Please design the part that keeps a motor's self-aligning tail bush in its seat. The bush is a 9 mm sphere, cut to 6 mm length, with a 4 mm shaft through it. It rests on the rounded mouth of a pocket in the can's floor, with its centre 0.7 mm above that floor. It touches the seat 61° from the axis, so the 28 N side load of a stalled motor lifts it with 28 / tan 61° = 15.5 N. It must stay down and still be free to tilt.

Inside, the can is a 36 mm circle with two flats 25.4 mm apart. Each curved side has a dent that comes in to 16.2 mm from the axis. The turning winding begins 6.1 mm above the floor. The part is pushed in from the open end and has to stay there without further work. 40,000 a year.

The part has to push with more than 15.5 N in under 6 mm of height, which suits a flat spring. I stamp it from 0.4 mm hardened strip.

Four fingers, 2.4 mm wide and 5.9 mm long, reach in on the diagonals to 3.6 mm from the axis. With the plate in place the sphere lifts their tips by 0.6 mm. With the plate's own give counted I estimate 18 N, which needs a test because the margin is small. Fingers touching a sphere let it tilt.

Two bent feet, 5 mm wide, stand on the can's floor. They set the plate's height, so the force does not depend on how hard it is pushed in.

The outline's edges along the flats and its corners on the curved sides are up to 0.1 mm larger than the can and bite into its wall like claws, which holds the plate down. Between the claws, the outline steps back to pass the two dents.

CAD program (FreeCAD, mm):

```python
"""Bush retainer. It is pushed down the can until its two feet stand on the floor.

Z is the can's axis and points from the open end to the floor, which is at z = 107.6; above the floor means a lower z.
"""

import math
import FreeCAD as App
import Part
from FreeCAD import Vector

CAN_R = 20
CAN_W = 29.4
CAN_T = 2  # the wall is the magnets' yoke: each flat carries half of a pole's flux
CAN_END = 109.6
RETAINER_T, RETAINER_Z, RETAINER_BEND, RETAINER_PILOT = 0.4, 104.4, 1.6, (2, 12)
FINGERS, FINGER_R, FINGER_W = 4, (3.6, 9.5), 2.4
FOOT_X, FOOT_W, FOOT_GAP = 11, 5, 1
CLAW_BITE, CLAW_Y, CLAW_ANGLES, DENT_RELIEF = 0.1, 11.5, (56, 71), (4.5, 15.8)


def polar(r, degrees):
    return r * math.cos(math.radians(degrees)), r * math.sin(math.radians(degrees))


def outline(points):
    """A polygon; a third number in a point is the radius of that corner."""
    flat = [Vector(p[0], p[1], 0) for p in points]
    corners = []  # the start, middle and end of each corner's arc, or the sharp corner alone
    for i, p in enumerate(points):
        here = flat[i]
        if len(p) < 3:
            corners.append([here])
            continue
        radius = p[2]
        back = (flat[i - 1] - here).normalize()
        ahead = (flat[(i + 1) % len(flat)] - here).normalize()
        half = back.getAngle(ahead) / 2
        reach = radius / math.tan(half)
        middle = here + (back + ahead).normalize() * (radius / math.sin(half) - radius)
        corners.append([here + back * reach, middle, here + ahead * reach])
    edges = []
    for corner, following in zip(corners, corners[1:] + corners[:1]):
        if len(corner) == 3:
            edges.append(Part.Arc(*corner).toShape())
        edges.append(Part.LineSegment(corner[-1], following[0]).toShape())
    return Part.Face(Part.Wire(edges))


def retainer_quarter():
    """A quarter of the retainer's outline: its claws bite into the can's wall, and it steps back to pass the dent."""
    return [(CAN_W / 2 - CAN_T + CLAW_BITE, CLAW_Y), *[polar(CAN_R - CAN_T + CLAW_BITE, angle) for angle in CLAW_ANGLES], DENT_RELIEF]


def retainer_outline():
    half = [*retainer_quarter(), *[(-x, y) for x, y in retainer_quarter()[::-1]]]
    return [(way * x, way * y, RETAINER_T) for way in (1, -1) for x, y in half]


def finger_window():
    """The retainer's opening, with a finger on each diagonal."""
    finger = [(FINGER_R[1], -FINGER_W / 2), (FINGER_R[0], -FINGER_W / 2), (FINGER_R[0], FINGER_W / 2), (FINGER_R[1], FINGER_W / 2)]
    return [(*polar(math.hypot(u, v), math.degrees(math.atan2(v, u)) + (k + 0.5) * 360 / FINGERS), RETAINER_T) for k in range(FINGERS) for u, v in finger]


def foot_window():
    """The notch in the retainer from which a foot is bent."""
    root, half = FOOT_X - 2 * RETAINER_T - RETAINER_BEND, FOOT_W / 2 + FOOT_GAP
    return [(root, -half), (CAN_W / 2 + 1, -half), (CAN_W / 2 + 1, half), (root, half)]


t, root, floor = RETAINER_T, foot_window()[0][0] - 1, CAN_END - CAN_T
foot = [(root, RETAINER_Z), (FOOT_X, RETAINER_Z, RETAINER_BEND + t), (FOOT_X, floor), (FOOT_X - t, floor), (FOOT_X - t, RETAINER_Z + t, RETAINER_BEND), (root, RETAINER_Z + t)]

retainer = outline(retainer_outline()).extrude(Vector(0, 0, t))
retainer = retainer.cut(outline(finger_window()).extrude(Vector(0, 0, t)))
notch = outline(foot_window()).extrude(Vector(0, 0, t))
for angle in (0, 180):
    retainer = retainer.cut(notch.rotated(Vector(0, 0, 0), Vector(0, 0, 1), angle))
retainer = retainer.cut(Part.makeCylinder(RETAINER_PILOT[0] / 2, t, Vector(0, RETAINER_PILOT[1], 0)))
retainer.translate(Vector(0, 0, RETAINER_Z))

profile = outline(foot)
profile.rotate(Vector(0, 0, 0), Vector(1, 0, 0), 90)
profile.translate(Vector(0, -FOOT_W / 2, 0))
bent_foot = profile.extrude(Vector(0, FOOT_W, 0))
for angle in (0, 180):
    retainer = retainer.fuse(bent_foot.rotated(Vector(0, 0, 0), Vector(0, 0, 1), angle))

result = retainer.removeSplitter()
Part.show(result)
```
